This is the lower case of a tabletop ball launcher; everything else stands on it. 4,000 a year, indoor use.

Datum: table surface, under the vertical feed shaft; x right, y rear, mm.
- Four stick-on feet, 12 across and 2 high, at (±92, ±85).
- Upper housing: meets at z 57, outline 258 x 194, corners R18, with an internal rebate 2.2 deep. Its four bosses, 6.7 across, end at z 53 at (±111, ±79) and take 2.9 screws from below.
- Feed tray: underside z 50, with pockets 6.55 wide and 1.2 deep at (±88, ±32), screwed from above. Its ends, 49 wide, reach x ±114.8. Its gearmotor hangs to z 25.
- Circuit board: underside z 40, 2.9 screws at (±96, 56), (0, 56), (-68, 84), (58, 84). It is lowered in with its sockets on: USB mouths at (±126, 62, 48.8), power jack mouth at (42, 95.5, 48.1). A pairing key sits behind the rear wall at x -84, z 46.
- Each side takes a column foot 73.6 wide from x ±115 outward, pressing fore and aft with up to 90 N.

The tub has to locate three assemblies from one datum, so all their supports belong in one piece. Injection-moulded ABS suits that at 4,000 a year, and it is tough enough for a case that gets carried.

Walls are 3.5 mm with 1.5° of draft outside. Each side is recessed 74 wide, so the column's fore-and-aft push goes into the recess walls rather than into screws. Ribs 10 and 11 mm high cross the floor and stay well below the gearmotor at z 25.

The tray and board posts are cored from underneath, which avoids thick plastic and sink marks. The tray posts rise to z 51.2 and enter its pockets. Four wells let the case screws in from below and end in tapered cups that centre the housing's bosses. A 2 mm lip locates the seam. Its outer face leans inward by 0.6° toward the top, because the upper half of the mould forms it: with the 1.5° of the outside walls carried on upward, it would flare and leave an undercut of 0.05 mm there.

Pockets in the wall, open at the top, let the board drop in with its sockets close to the outer face. Slides form the four ports.

CAD program (build123d, mm):

```python
"""Base tub."""

import functools
from build123d import *

DUCT = 43  # clear width of the ball ducts
DRAFT = 0.6
SHUT_OFF = 4  # lean of the edges and faces along which the halves of a mould shut on each other
FILLET = 1
PLAY = 0.2  # between mouldings
BIG_PILOT, BIG_CLEAR = 2.3, 3.3  # for 2.9 tapping screws
SPIGOT_H = 1.2
BASE_W, BASE_D, BASE_R, BASE_WALL, BASE_DRAFT = 258, 194, 18, 3.5, 1.5
FOOT_H = 2
SEAM_Z = 57
LID_Z = 67
SEAM_LIP = 2
TUB_FILLET = 1.4
BAY_X, BAY_HALF = 115, 37  # the recess in each side that takes a column
CASE_X, CASE_Y, CASE_POST_Z = 111, 79, 53  # screws that close the base
TRAY_X, TRAY_Y = 88, 32  # tray screws
JACK_X, KEY_X, USB_Y = 42, -84, 62
BOARD_Z, BOARD_T = 40, 1.6
BOARD_HALF = 124
BOARD_Y1 = 92
BOARD_SCREWS = [(-96, 56), (0, 56), (96, 56), (-68, 84), (58, 84)]
SOCKET_X, JACK_Y = 126, 95.5  # the mouths lie in pockets of the wall: a USB-A plug goes in its full 9, a 9.5 barrel 8.2
JACK_Z, USB_Z = BOARD_Z + BOARD_T + 6.5, BOARD_Z + BOARD_T + 7.2
DUCT_Z = 74.5
FLOOR_Z = DUCT_Z - DUCT / 2
TRAY_T = 3
TRAY_Z = FLOOR_Z - TRAY_T
ACROSS_X = Plane.YZ  # outlines in (y, z), heights along +x
ACROSS_Y = Plane.XZ  # outlines in (x, z), heights along -y


def rect(x0, x1, y0, y1, r=0):
    with BuildSketch() as outline, Locations(((x0 + x1) / 2, (y0 + y1) / 2)):
        RectangleRounded(abs(x1 - x0), abs(y1 - y0), r) if r else Rectangle(abs(x1 - x0), abs(y1 - y0))
    return outline.face()


def disc(d, x=0, y=0):
    return Face(Wire.make_circle(d / 2, Plane((x, y, 0))))


def prism(outline, start, end, draft=DRAFT, plane=Plane.XY, edge=0):
    """The outline at height start, drawn to end. It narrows by the draft; edge rounds its far rim."""
    way = 1 if end > start else -1
    solid = Solid.extrude(outline.faces()[0].moved(Pos(0, 0, start)), (0, 0, end - start))
    if draft:
        walls = [f for f in solid.faces() if abs(f.normal_at().Z) < 0.5]
        solid = solid.draft(walls, Plane((0, 0, start), z_dir=(0, 0, way)), draft)
    if edge:
        solid = solid.fillet(edge, solid.faces().sort_by(Axis.Z)[-(way > 0)].edges())
    return solid.transform_shape(plane.reverse_transform)


def pilot(d, mouth, end, x=0, y=0, plane=Plane.XY):
    """A cored hole for a tapping screw."""
    return prism(disc(d, x, y), mouth, end, 0.55, plane)


def creases(shape, hollow=True):
    """The sharp edges of a shape: its inside corners, or its outside ones."""
    normals, sharp = {}, ShapeList()
    for face in shape.faces():
        for edge in face.edges():
            normal = face.normal_at(edge @ 0.5)
            turn = normals.setdefault(edge, normal).cross(normal).dot(edge % 0.5)  # sine of the angle to the edge's other face
            if (turn if hollow else -turn) > 0.3:
                sharp.append(edge)
    return sharp


def cored(room, radius, where):
    """The room that a core leaves, with its sharp edges rounded where the moulding has inside corners."""
    return room.solid().fillet(radius, [edge for edge in creases(room.solid(), hollow=False) if where(edge.center())])


def corners(x, y):
    return [(a * x, b * y) for a in (-1, 1) for b in (-1, 1)]


def bay(side, inset, start, end):
    return prism(rect(side * (BAY_X - inset), side * BASE_W, -BAY_HALF - inset, BAY_HALF + inset, FILLET + inset), start, end, -DRAFT)


def base_outline(inset):
    return rect(inset - BASE_W / 2, BASE_W / 2 - inset, inset - BASE_D / 2, BASE_D / 2 - inset, BASE_R - inset)


@functools.cache
def tub_body(inset, top=SEAM_Z):
    with BuildPart() as body:
        add(prism(base_outline(inset), top, FOOT_H + inset, BASE_DRAFT, edge=max(4 - inset, 1.5)))
        add([bay(side, inset, top, 0) for side in (-1, 1)], mode=Mode.SUBTRACT)
    return body.part


def hollow_post(top):
    """A screw post that is cored from the underside of the tub."""
    with BuildPart() as post:
        add(prism(disc(11), FOOT_H + 1, top - 8, 1))
        add(prism(disc(6.5), top - 8, top))
    return post.part


def ports():
    """Two USB-A ports in the sides; the 5.5 x 2.1 jack and the pairing key in the rear wall."""
    usb = rect(USB_Y - 3, USB_Y + 3, USB_Z - 6.5, USB_Z + 6.5, 0.6)
    rear = (disc(7, JACK_X, JACK_Z), rect(KEY_X - 3.5, KEY_X + 3.5, BOARD_Z + 1.5, BOARD_Z + 10.5, 0.5))
    return [*[prism(usb, side * (BASE_W / 2 - 5), side * (BASE_W / 2 + 25), -DRAFT, ACROSS_X) for side in (-1, 1)],
            *[prism(port, 5 - BASE_D / 2, -BASE_D / 2 - 25, -DRAFT, ACROSS_Y) for port in rear]]


def port_pockets():
    """They bring the jack and the USB sockets up to the face; open at the top, so the board drops in."""
    outlines = [rect(JACK_X - 5, JACK_X + 5, BOARD_Y1, JACK_Y), *[rect(side * BOARD_HALF, side * (SOCKET_X + 0.1), USB_Y - 7.5, USB_Y + 4) for side in (-1, 1)]]
    return [prism(outline, BOARD_Z + 1, LID_Z, -DRAFT) for outline in outlines]


def duct_windows(start, end):
    """The tray's ends pass through these, behind the columns. They widen from start toward the seam."""
    half = DUCT / 2 + TRAY_T + PLAY
    return [prism(rect(side * (BAY_X - 8), side * (BAY_X + 0.1), -half, half), start, end, -SHUT_OFF) for side in (-1, 1)]


TUB_POSTS = ((corners(TRAY_X, TRAY_Y), TRAY_Z + SPIGOT_H), (BOARD_SCREWS, BOARD_Z))  # places and top; the first four enter the tray and locate it

with BuildPart() as tub:
    add(tub_body(0))
    lip = BASE_WALL / 2 + 0.1
    add(prism(base_outline(lip), SEAM_Z, SEAM_Z + SEAM_LIP)
        - [bay(side, lip, SEAM_Z, LID_Z) for side in (-1, 1)])  # lip that locates the housing; it narrows upward, as the upper half of the mould draws
    add(cored(tub_body(BASE_WALL, SEAM_Z + SEAM_LIP), TUB_FILLET, lambda at: at.Z < SEAM_Z), mode=Mode.SUBTRACT)
    for places, top in TUB_POSTS:
        with Locations(places):
            add(hollow_post(top))
            add([prism(disc(7), FOOT_H, top - 10.5, 1), pilot(BIG_PILOT, top, top - 11)], mode=Mode.SUBTRACT)
    with Locations(corners(CASE_X, CASE_Y)):  # screw wells
        add(prism(disc(12.5), FOOT_H + 1, CASE_POST_Z + 1.5, 1))
        add([prism(disc(8.2), FOOT_H, CASE_POST_Z - 2.5, 1), prism(disc(BIG_CLEAR), CASE_POST_Z - 3, SEAM_Z, 0)], mode=Mode.SUBTRACT)
        add(prism(disc(6.8), CASE_POST_Z, SEAM_Z, -5), mode=Mode.SUBTRACT)  # locates the housing's boss
    floor = FOOT_H + BASE_WALL
    for x in (-78, -25, 25, 78):  # floor ribs
        add(prism(rect(x - 1.1, x + 1.1, 3 - BASE_D / 2, BASE_D / 2 - 3), floor - 0.5, floor + 11))
    for y, reach in ((-45, BASE_W / 2 - 3), (0, BAY_X - 2), (45, BASE_W / 2 - 3)):
        add(prism(rect(-reach, reach, y - 1.1, y + 1.1), floor - 0.5, floor + 10))
    add(duct_windows(TRAY_Z - PLAY, LID_Z) + ports() + port_pockets(), mode=Mode.SUBTRACT)

result = tub.part
```
